This is the lower half of a clamp that holds a lifting motor's mount on a drone's tail boom.

- Origin: on the boom's axis, below the motor; y aft, z up, in mm.
- Boom: carbon tube 16 × 14, along y, with a 3.1 hole in its underside at y −36.
- Upper half: 30 wide, y −58 to 17, ending at z 0.2. It takes four 2.2 × 9.5 thread-forming screws at x ±11.2, y −50 and 10.5, driven from below into holes that end at z 8. Heads are 4.2 across.
- The motor lifts with 19 N at y 0, and this half must pass that to the boom.
- The motor must stay upright and must not creep along the tube.
- Room below: free down to z −20.
- Used outdoors; 2,000 a year.

When the motor lifts, the screws pull this half up against the tube's underside. The saddle at y 10.5 takes 16 N and the one at y −50 takes 3 N. Each is a cross rib in line with a pair of screws, so the load goes straight from screw to tube and doesn't bend the floor.

Clamping alone could slip on smooth carbon. A 3 mm peg at y −36 enters the boom's hole and fixes both the angle and the position. It reaches z −6.5, right through the 1 mm tube wall.

The part is a shallow tray in injection-moulded PA6-GF30, 10 mm deep, with 1.4 mm walls and a 1.6 mm floor that passes just under the tube. It ends 0.2 mm below the boom's axis, which leaves a 0.4 mm gap for the screws to close on the tube. The screw heads bear at z −3 in 4.7 mm wells, so the screws end at z 6.5 and nothing sticks out below.

The model, in build123d:

```python
"""Rear mount bottom."""

import math
from build123d import *

CRADLE_PLATE = 3
MOTOR_CIRCLE = 16
BOOM_D = 16
MOUNT_FRONT = 58
MOUNT_BACK = 17
MOUNT_HALF = 15
MOUNT_TOP = 17.5
MOUNT_BOTTOM = 10.2
MOUNT_SCREWS = [(x, y) for y in (-50, 10.5) for x in (-11.2, 11.2)]
MOUNT_PEG = -36
MOUNT_LEADS = -24
CLAMP_GAP = 0.2  # each half of a clamp stops this far short of the boom's axis
PILOT = 1.8
CLEAR = 2.4
HEAD_ROOM = 4.8
MOUNT_ROUND = 0.7


def slope(degrees):
    return math.tan(math.radians(degrees))


def pin(start, end, d, draft=0.0):
    """A round boss or hole, d across at its start, that narrows toward its end by the draft."""
    way = Vector(end) - Vector(start)
    place = Plane(start, z_dir=way)
    if draft:
        return Solid.make_cone(d / 2, d / 2 - way.length * slope(draft), way.length, place)
    return Solid.make_cylinder(d / 2, way.length, place)


def outline(points, radius=0.0):
    """A flat face through corners (u, v) or (u, v, radius)."""
    with BuildSketch() as sketch:
        Polygon(*[p[:2] for p in points], align=None)
        for p in points:
            if r := p[2] if len(p) > 2 else radius:
                fillet(sketch.vertices().sort_by_distance((*p[:2], 0))[0], r)
    face = sketch.sketch.face()
    return face if face.normal_at().Z > 0 else -face


def rounded(u0, u1, v0, v1, radius=0.0):
    return outline([(u0, v0), (u1, v0), (u1, v1), (u0, v1)], radius)


def grown(face, by):
    return Face(face.outer_wire().offset_2d(by, kind=Kind.INTERSECTION)) if by else face


def prism(face, plane, start, end, draft=0.0):
    """The face carried along the plane's normal from start to end; its sides lean in by the draft."""
    if not draft:
        return Solid.extrude(plane.offset(start) * face, plane.z_dir * (end - start))
    solid = Solid.extrude_taper(face, (0, 0, abs(end - start)), draft)
    return plane.offset(start) * (solid if end > start else solid.mirror(Plane.XY))


def sharp_edges(part, inside=False):
    """The edges at which two faces meet in a sharp outside corner, or in a sharp inside one."""
    sides, found = {}, ShapeList()
    for face in part.faces():
        for edge in face.edges():
            sides.setdefault(edge, []).append(face.normal_at(edge @ 0.5))
    for edge, normals in sides.items():
        if normals[0].get_angle(normals[-1]) > 20 and (normals[0].cross(normals[-1]).dot(edge % 0.5) < 0) == inside:
            found.append(edge)
    return found


def blunted(shape, radius, mouth):
    """A room or spigot with every outside corner rounded but those that lie in the plane of its mouth."""
    with BuildPart() as part:
        add(shape)
        fillet([edge for edge in sharp_edges(part.solid()) if abs(mouth.to_local_coords(edge @ 0.5).Z) > 0.01], radius)
    return part.part


def motor_screws():
    return [(i * MOTOR_CIRCLE / 8 ** 0.5, j * MOTOR_CIRCLE / 8 ** 0.5) for j in (-1, 1) for i in (-1, 1)]


def mount_bore():
    return pin((0, -MOUNT_FRONT - 40, 0), (0, MOUNT_BACK + 40, 0), BOOM_D)


way = -1

plan = rounded(-MOUNT_HALF, MOUNT_HALF, -MOUNT_FRONT, MOUNT_BACK, 4)
seam, top = way * CLAMP_GAP, MOUNT_TOP if way > 0 else -MOUNT_BOTTOM
roof = top - way * 1.6
with BuildPart() as room:
    add(prism(grown(plan, -1.4), Plane.XY, seam, roof, 0.7))
    for y in {y for _, y in MOUNT_SCREWS}:  # saddles that grip the boom
        add(prism(rounded(-MOUNT_HALF + 0.8, MOUNT_HALF - 0.8, y - 0.75, y + 0.75), Plane.XY, roof + way * 0.5, seam, 0.6), mode=Mode.SUBTRACT)
    add([pin((x, y, roof + way * 0.5), (x, y, seam), 5.9 if way > 0 else 6.8, 0.6) for x, y in MOUNT_SCREWS], mode=Mode.SUBTRACT)
with BuildPart() as half:
    add(prism(plan, Plane.XY, seam, top, 0.7))
    add([blunted(cell, MOUNT_ROUND, Plane.XY.offset(seam)) for cell in room.solids()], mode=Mode.SUBTRACT)
    if way > 0:
        add(pin((0, 0, roof + 0.5), (0, 0, top - CRADLE_PLATE), 23))
        add([pin((x, y, seam), (x, y, 8), PILOT + 0.08, 0.5) for x, y in MOUNT_SCREWS], mode=Mode.SUBTRACT)
        add([pin((0, 0, 9), (0, 0, 30), 7), pin((0, MOUNT_LEADS, 9), (0, MOUNT_LEADS, 30), 7), *(pin((x, y, 9), (x, y, 30), 3.3) for x, y in motor_screws())], mode=Mode.SUBTRACT)
    else:
        add([pin((x, y, top), (x, y, -3), HEAD_ROOM - 0.1, 0.6) for x, y in MOUNT_SCREWS], mode=Mode.SUBTRACT)
        add([pin((x, y, top), (x, y, 1), CLEAR) for x, y in MOUNT_SCREWS], mode=Mode.SUBTRACT)
    add(mount_bore(), mode=Mode.SUBTRACT)
    if way < 0:
        add(pin((0, MOUNT_PEG, roof - 0.5), (0, MOUNT_PEG, -6.5), 3))  # clocks the mount on the boom

result = half.part
```
